A small camera, 19 mm wide with an M2 screw in each side, hangs in the nose of a quadcopter that is often dropped. This piece holds its right side. It mounts on an upright aluminium spacer, 20 mm to the right of the camera's centreline and 35 mm long between two plates, with smooth 6 mm diameter lands 6 mm long at both ends and a 4.8 mm waist. It is pushed on by hand before the upper plate is fitted. With no camera in place it must swing inward by 90 degrees, stay on its own side of the centreline, and keep its angle by itself. The yearly number is 1,000.

Drops call for a soft mount, and the piece must also hold its own angle. TPU of 90 Shore A does both. Moulding keeps the bore true, which matters because the grip is only 0.15 mm.

- **Sleeve:** it is 34.8 mm tall, which leaves 0.2 mm between the plates. The 5.85 mm bore stretches over the 6 mm lands: about 55 N pushes it on and 0.15 N m turns it. A lead-in at the foot starts it over the spacer.
- **Wing:** it is 2.8 mm thick and cranks inward to put its face 9.6 mm from the centreline, so two such faces leave 19.2 mm for the camera.
- **Reach:** the tip has a radius of 4.5 mm and ends 16.7 mm ahead of the spacer's axis, so when folded it stops 3.3 mm short of the centreline. The way there is tighter: the tip's inner edge, 10.4 mm to the side of the axis, swings at 19.7 mm from it and stays 0.3 mm clear. A radius of 6.8 mm would stop 1 mm short when folded, but its edge would swing at 21.7 mm and cross the centreline by 1.7 mm on the way. The smaller tip still leaves 2.2 mm round the screw's recess.
- **Screw:** a 2.2 mm hole has a recess 1 mm deep for the head, with 1.8 mm of wall left under it.

CAD program (CadQuery, mm):

```python
"""Right camera cheek, pointing forward.

The origin is on the spacer's axis, at the lower plate: x to the right, y forward, z up.
Only NOSE_POST, the spacer's place, is measured from the middle of the quadcopter.
"""

import math
import cadquery as cq

BAY = 35  # belly plate to top plate
M2_CLEAR = 2.2
NOSE_POST = (20, 114.5)
POST_D = 6
SLEEVE_D = 9.2
SLEEVE_GRIP = 0.15  # they stretch this much over the two lands of a standoff: about 55 N to push on, 0.15 N m to swivel
SLEEVE_BORE = POST_D - SLEEVE_GRIP
SLEEVE_PLAY, SLEEVE_LEAD = 0.2, 0.5
CAMERA_GAP = 19.2  # standard 19 mm micro camera, M2 side screws
CHEEK_H, CHEEK_T, CHEEK_BEND = BAY - SLEEVE_PLAY, 2.8, 7
CHEEK_FACE = NOSE_POST[0] - CAMERA_GAP / 2
CAMERA_AHEAD, CAMERA_UP, CHEEK_TIP_R = 12.2, 17.6, 4.5  # the tip's inner edge stays 0.3 mm clear of the centreline as it swings in
CHEEK_FOOT, CHEEK_CRANK = 16, 35
CHEEK_SCOOP = (8, 33, -8)
CAMERA_RECESS_D, CAMERA_RECESS_DEPTH = 4.6, 1


def tangent(row, following):
    """The ends of the line from one arc to the next."""
    (x0, y0, r0), (x1, y1, r1) = row, following
    heading = math.atan2(y1 - y0, x1 - x0) - math.asin((r1 - r0) / math.hypot(x1 - x0, y1 - y0))
    out_x, out_y = math.sin(heading), -math.cos(heading)
    return (x0 + out_x * r0, y0 + out_y * r0), (x1 + out_x * r1, y1 + out_y * r1)


def outline(rows):
    """The closed ring of arcs and their tangents, on the YZ plane."""
    tangents = [tangent(*pair) for pair in zip(rows, rows[1:] + rows[:1])]
    ring = cq.Workplane("YZ").moveTo(*tangents[0][0])
    for (_, arrive), (leave, _) in zip(tangents, tangents[1:] + tangents[:1]):
        ring = ring.lineTo(*arrive).tangentArcPoint(leave, relative=False)
    return ring.close()


def sleeve_bore(height):
    """The hole of a sleeve, with a lead-in at its foot."""
    r = SLEEVE_BORE / 2
    return (
        cq.Workplane("XZ")
        .polyline([(0, 0), (r + SLEEVE_LEAD, 0), (r, 2 * SLEEVE_LEAD), (r, height), (0, height)])
        .close()
        .revolve(360, (0, 0), (0, 1))
    )


mid = CHEEK_FACE - CHEEK_T / 2
flank = [(-SLEEVE_D, -1, 1), (CHEEK_FOOT - 1, -1, 1), (CAMERA_AHEAD, CAMERA_UP, CHEEK_TIP_R), CHEEK_SCOOP, (-1.2, CHEEK_H + 1, 1), (-SLEEVE_D, CHEEK_H + 1, 1)]
bore = sleeve_bore(CHEEK_H)
sleeve = cq.Workplane("XY").circle(SLEEVE_D / 2).extrude(CHEEK_H)

# the cranked wall, with its bend rounded on both sides
crank = math.radians(CHEEK_CRANK)
half = CHEEK_T / 2
across = (half * math.sin(crank), half * math.cos(crank))
inner = (half - mid, (mid - half) * math.tan(crank) + half / math.cos(crank))
outer = (-half - mid, (mid + half) * math.tan(crank) - half / math.cos(crank))
wall = (
    cq.Workplane("XY")
    .polyline([across, inner, (inner[0], BAY), (outer[0], BAY), outer, (-across[0], -across[1])])
    .close()
    .extrude(CHEEK_H)
    .edges(cq.selectors.NearestToPointSelector((*inner, CHEEK_H / 2)))
    .fillet(CHEEK_BEND - half)
    .edges(cq.selectors.NearestToPointSelector((*outer, CHEEK_H / 2)))
    .fillet(CHEEK_BEND + half)
)

# the wall flows into the sleeve
part = (
    wall.union(sleeve)
    .edges("|Z")
    .filter(lambda e: e.Center().x < 0 and math.isclose(math.hypot(e.Center().x, e.Center().y), SLEEVE_D / 2, abs_tol=1e-4))
    .fillet(CHEEK_T / 2)
)
part = part.intersect(outline(flank).extrude(BAY, both=True)).union(sleeve).cut(bore)

# camera screw, its head recessed in the inner face
screw = cq.Workplane("YZ", origin=(CHEEK_T - CHEEK_FACE - CAMERA_RECESS_DEPTH, CAMERA_AHEAD, CAMERA_UP))
part = part.cut(screw.circle(CAMERA_RECESS_D / 2).extrude(CHEEK_T))
part = part.cut(screw.circle(M2_CLEAR / 2).extrude(-CHEEK_T))

result = part
```
